Holds twelve loose foam discs, 33 across and 3 thick, above a toy's shooter, and holds its two motors. Datum: the stack's axis; z 0 is the floor that the lowest disc lies on; y backwards; mm.
- Base plate: its ribs end at z 4. 2.3 mm screws pass up and down at (x, y) 23.6, 8; 11, 25.5; -20.6, -24.
- The toy's head is shaped round the base plate's outline, LAUNCHER_PLAN in the program, and this piece keeps to it. From y -29 forwards its nose lies between guides 39.4 apart. Shelves of the head lie over its front and rear edges at z 5.7.
- The lowest disc leaves forwards under this piece. A second must not follow.
- Discs are dropped in by hand through an opening 38.8 across, at z 44 and above. A lid closes over z 55.
- Motors, shafts down: cans 20 across, 15 over flats, 25 long, with a nose 6 across. One at 25.9, -13, its face at z 5.5; one at -20, 20, its face at z 0.
- Idler post: 3 across at -20.9, -13, up to z 5.2.
- The lid's springy catch hangs at y -24.3 down to z 39.5. It needs 1 mm of travel and must not be bent past 2.5.
- 100,000 a year.

One ABS moulding does three jobs: a flat roof, a tube and two motor cradles, all drawn along z.

The roof lies on the ribs at z 4. The gate is then 4 mm high, so one 3 mm disc passes and two cannot. A hole in the roof steadies the top of the idler post.

The tube has a bore of 34.5 mm at the bottom and widens upwards by its draft, so discs drop freely and are centred where it counts. It ends at z 53.5, well above the 36 mm stack, and its outside narrows to pass the 38.8 mm opening.

Each cradle is a pocket 0.2 mm larger than the can all round, and its flats stop the motor from turning. Webs tie the cradles to the tube. Beside each motor a boss rises level with its rear end, so that one wide-headed screw overlaps the can and holds it down.

A thin rib on the tube's front ends at y -22.2. It stops the catch after about 2 mm.

The part in CadQuery (millimetres):

```python
"""Magazine. Roof of the disc path, magazine tube and cradles for both motors. The rib in front keeps the lid's catch from being overbent.
Here z is 162 more than in the brief: the lowest disc lies at FLOOR_Z."""

import math
import cadquery as cq


def polar(centre, radius, angle):
    return centre[0] + radius * math.cos(math.radians(angle)), centre[1] + radius * math.sin(math.radians(angle))


def bearing(a, b):
    return math.degrees(math.atan2(b[1] - a[1], b[0] - a[0]))


WALL = 1.5
PLAY = 0.2
DRAFT = 0.7
LEAST_DRAFT = 0.55
COVE, SHELL_COVE, RIB_COVE = WALL / 2, 1, 0.5  # radii of inside corners: between walls, on large round ones, at ribs and guides
FAR = 60  # the wide floor in cove reaches four times this far each way
PILOT_D = 1.85
CLEAR_D = 2.6
BOSS_D = 4.6
PILOT_DEPTH = 8.5
MOTOR_D = 20
MOTOR_FLATS = 15
MOTOR_L = 25
MOTOR_NOSE_D = 6
BARB_Z = 204
CATCH_STOP = -22.2
DISC_D = 33
FLOOR_Z, GATE_H, MAGAZINE_BORE, MAGAZINE_D, MAGAZINE_TOP = 162, 4, 34.5, 38.8, 215.5
COVER_Z = FLOOR_Z + GATE_H
DECK_Z = FLOOR_Z + GATE_H + WALL
TYRE_D = 20
IDLER_D = 10
IDLER_POST_D = 3
SQUEEZE = 0.6
NIP_Y = -13
ROLLER = ((DISC_D + TYRE_D) / 2 - SQUEEZE, NIP_Y)
IDLER = (SQUEEZE - (DISC_D + IDLER_D) / 2, NIP_Y)
FEED_MOTOR = (-20, 20)
NOSE_W, NOSE_Y = 39, -34
LAUNCHER_SCREWS = [(23.6, 8), (11, 25.5), (-20.6, -24)]

LAUNCHER_PLAN = ((-NOSE_W / 2, -27.5), (-NOSE_W / 2, NOSE_Y), (NOSE_W / 2, NOSE_Y), (NOSE_W / 2, -26), (30, -26.5, 4), (37, -14, 6), (36, 2, 3),
                 (27, 13), (18, 32.5, 2), (-22, 32.5, 4), (-33.5, 20, 5), (-33.5, 7, 3), (-27, -2), (-27, -27.5, 3))


def plate(start, end):
    """The launcher's plan (corners x, y and radius) as a plate from start to end."""
    body = cq.Workplane(origin=(0, 0, start)).polyline([p[:2] for p in LAUNCHER_PLAN]).close().extrude(end - start)
    for x, y, *radius in LAUNCHER_PLAN:
        if radius:
            corner = cq.selectors.NearestToPointSelector((x, y, (start + end) / 2))
            body = body.edges("|Z").edges(corner).fillet(radius[0])
    return body


def block(x, y, length, width, start, end, draft):
    """A rectangular block drawn from start to end; with a positive draft it widens on the way."""
    growth = 2 * abs(end - start) * math.tan(math.radians(draft))
    return (
        cq.Workplane(origin=(x, y, start))
        .rect(length, width)
        .workplane(offset=end - start)
        .rect(length + growth, width + growth)
        .loft(ruled=True)
    )


def barrel(at, d, start, end, draft):
    """A round boss, pin or hole, d across at its start."""
    length = abs(end - start)
    end_radius = d / 2 + length * math.tan(math.radians(draft))
    way = cq.Vector(0, 0, math.copysign(1, end - start))
    return cq.Workplane(obj=cq.Solid.makeCone(d / 2, end_radius, length, cq.Vector(*at, start), way))


def holes(points, d):
    """Straight holes through the deck."""
    return cq.Workplane(origin=(0, 0, COVER_Z)).pushPoints(points).circle(d / 2).extrude(WALL)


def cove(wall, radius):
    """The rounded root of a wall or boss, which rises from the deck."""
    under = DECK_Z - WALL / 3
    floor = cq.Workplane(origin=(0, 0, under)).rect(8 * FAR, 8 * FAR).extrude(DECK_Z - under)
    return (
        wall.union(floor)
        .edges()
        .filter(lambda e: abs(e.Center().z - DECK_Z) < 0.01 and e.Length() < 4 * FAR)
        .fillet(radius)
        .intersect(plate(under, DECK_Z + radius + 0.1))
    )


def motor_section(at, grow, start, end, draft):
    """The can of a 130 motor, or its cradle; the flats face the magazine."""
    return (
        barrel((0, 0), MOTOR_D + 2 * grow, start, end, draft)
        .intersect(block(0, 0, MOTOR_FLATS + 2 * grow, 2 * MOTOR_D, start, end, draft))
        .rotate((0, 0, 0), (0, 0, 1), bearing((0, 0), at))
        .translate((*at, 0))
    )


MOTOR_SEATS = [(ROLLER, DECK_Z, 90), (FEED_MOTOR, FLOOR_Z, 90)]  # centre, face, side of the hold-down screw
HOLD_DOWNS = [(polar(at, MOTOR_D / 2 + 2.6, bearing((0, 0), at) + turn), z + MOTOR_L) for at, z, turn in MOTOR_SEATS]

cradle_top = DECK_Z + 11
tube = barrel((0, 0), MAGAZINE_D, DECK_Z, MAGAZINE_TOP, -LEAST_DRAFT)
ribbed = (
    tube.union(block(0, (CATCH_STOP - 18.5) / 2, 1, -18.5 - CATCH_STOP, BARB_Z, DECK_Z, LEAST_DRAFT))
    .edges()
    .filter(lambda e: -20 < e.Center().y < -18 and e.BoundingBox().zlen > 30)
    .fillet(RIB_COVE)
)
cradles = [motor_section(at, 1.5, COVER_Z, cradle_top, -DRAFT) for at, _, _ in MOTOR_SEATS]
bosses = [barrel(at, BOSS_D, z, COVER_Z, LEAST_DRAFT) for at, z in HOLD_DOWNS]
pockets = [motor_section(at, PLAY, z, z + MOTOR_L, LEAST_DRAFT) for at, z, _ in MOTOR_SEATS]

magazine = plate(COVER_Z, DECK_Z).union(ribbed)
for wall in cradles + bosses:
    magazine = magazine.union(wall)
for at, _, _ in MOTOR_SEATS:
    bridge = block(20, 0, 4, 10, DECK_Z, cradle_top, -DRAFT)
    magazine = magazine.union(bridge.rotate((0, 0, 0), (0, 0, 1), bearing((0, 0), at)))
for walls, radius in (([tube], SHELL_COVE), (cradles, COVE), (bosses, RIB_COVE)):
    for wall in walls:
        magazine = magazine.union(cove(wall, radius))

for pocket in pockets:
    magazine = magazine.cut(pocket.faces("<Z").edges().fillet(RIB_COVE))
magazine = (
    magazine.cut(barrel((0, 0), MAGAZINE_BORE, COVER_Z, MAGAZINE_TOP, LEAST_DRAFT))
    .cut(holes([ROLLER], MOTOR_NOSE_D + PLAY))
    .cut(holes([IDLER], IDLER_POST_D + PLAY))
    .cut(holes(LAUNCHER_SCREWS, CLEAR_D))
)
for at, z in HOLD_DOWNS:
    magazine = magazine.cut(barrel(at, PILOT_D, z, z - PILOT_DEPTH, -LEAST_DRAFT))
    magazine = magazine.cut(barrel(at, 2, z - PILOT_DEPTH - 1.2, COVER_Z, DRAFT))

result = magazine
```
